When a locking clamp closes, its strut swings just past dead centre. This part is the stop that it then rests on, and also the thumb lever that pries it back. Datum: the part's own pivot, a 4.5 mm pin fixed across the clamp's hand lever; x points toward the tool's handle, y toward the hand lever's free end.

The hand lever is a steel U, 7 mm wide inside with 2.5 mm inner corner radii, open toward +x. The straight part of its floor runs from (-20.9, 41.6) to (-36.0, 78.1), where the U ends. Your part rests on that floor when locked.

The strut is 6 mm thick. Locked, its flat passes through (4.2, 16.0) and (5.2, 24.0) and presses toward the floor with about 38 N. The flat is the top of a 2.5 mm hump that ends at (3.9, 13.0); from (5.7, 6.8) down past your pivot, the strut's side is set back by that much. Pressing the free end toward the handle must push the strut away, against friction in the loaded joints. Gloved thumbs, oil, damp. 3,000 a year.

The job is a flat lever in a narrow U, so a solid 6 mm blank of S355, laser cut, does it without a press tool. It leaves 0.5 mm on each side.

Its pad follows the strut's flat, about 20 mm from the pivot. The back lies on the U's straight floor, which stops the lever from turning; floor and pivot pin share the 38 N. The edges are rounded to 2 mm: that feels better under a thumb, and a square edge would ride up on the U's 2.5 mm corners and shift the stop.

The tip reaches about 17 mm past the end of the U, where a gloved thumb finds it, about 100 mm from the pivot. That gives five to one, so the 38 N itself needs only about 8 N at the tip. The rest of the leverage is there for the friction in the joints. The pivot hole is 4.7 mm, free on the 4.5 mm pin.

The model, in CadQuery:

```python
"""Release lever."""

from math import atan2, cos, degrees, radians, sin
import cadquery as cq


def turned(point, angle, origin=(0, 0)):
    """A point of a piece that is turned by angle and set down at origin."""
    c, s = cos(radians(angle)), sin(radians(angle))
    return origin[0] + point[0] * c - point[1] * s, origin[1] + point[0] * s + point[1] * c


def less(a, b):
    return a[0] - b[0], a[1] - b[1]


def bearing(point):
    return degrees(atan2(point[1], point[0])) % 360


PLAY = 0.05  # gap drawn between the pad and the strut's flat
ARM_POSE = 18
TAIL = (-43, -3.5)
CHANNEL_X = -23.2
HEEL = (CHANNEL_X, 112)
LEVER_T = 2
LEVER_BACK, LEVER_STRAIGHT, LEVER_R, LEVER_SWEEP, LEVER_TAIL = -10, 33.5, 180, 22.5, 39.5
LEVER_KNEE = turned((LEVER_R, 0), LEVER_SWEEP, (LEVER_BACK - LEVER_R, LEVER_STRAIGHT))
KNUCKLE, RELEASE_PIN = (4.6, 31), (-1, 61.5)  # the knuckle locks 0.6 past centre
RELEASE_PIN_D = 4.5


def on_tail(along, inward):
    """A point of the lever's straight tail, measured from the knee and from the back."""
    return turned((inward, along), LEVER_SWEEP, LEVER_KNEE)


TAIL_AT = turned(TAIL, ARM_POSE)
KNUCKLE_AT = turned(KNUCKLE, 0, TAIL_AT)
LINK_POSE = bearing(less(HEEL, KNUCKLE_AT))
HUMP = 7
RELEASE_T = 6
RELEASE_EDGE_R = 2
PAD = [less(turned((x, HUMP + PLAY), LINK_POSE, KNUCKLE_AT), TAIL_AT) for x in (46, 54)]
RELEASE_OUTLINE = [(*less(p[:2], RELEASE_PIN), p[2]) for p in [
    (-5, 46, 2.3), (0.5, 46, 2.3), (3.7, 60, 5), (2.7, 71, 6), (*PAD[0], 3), (*PAD[1], 2.5), (*on_tail(-14, 11), 10),
    (*on_tail(LEVER_TAIL + 5, 8), 20), (*on_tail(LEVER_TAIL + 18, 4.5), 3), (*on_tail(LEVER_TAIL + 16, -3.5), 3),
    (*on_tail(LEVER_TAIL + 3, LEVER_T), 8), (*on_tail(-37, LEVER_T), 20)]]


def rounded(corners):
    """A sketch from its corners (x, y, radius)."""
    points = [c[:2] for c in corners]
    sketch = cq.Sketch().polygon(points + points[:1])
    for x, y, radius in corners:
        if radius:
            sketch = sketch.reset().vertices(cq.selectors.NearestToPointSelector((x, y, 0))).fillet(radius)
    return sketch.reset()


release = (
    cq.Workplane("XY", origin=(0, 0, -RELEASE_T / 2))
    .placeSketch(rounded(RELEASE_OUTLINE))
    .extrude(RELEASE_T)
    .faces("|Z")
    .edges()
    .fillet(RELEASE_EDGE_R)
    .cut(cq.Workplane("XY").circle((RELEASE_PIN_D + 0.2) / 2).extrude(RELEASE_T, both=True))
)

result = release
```
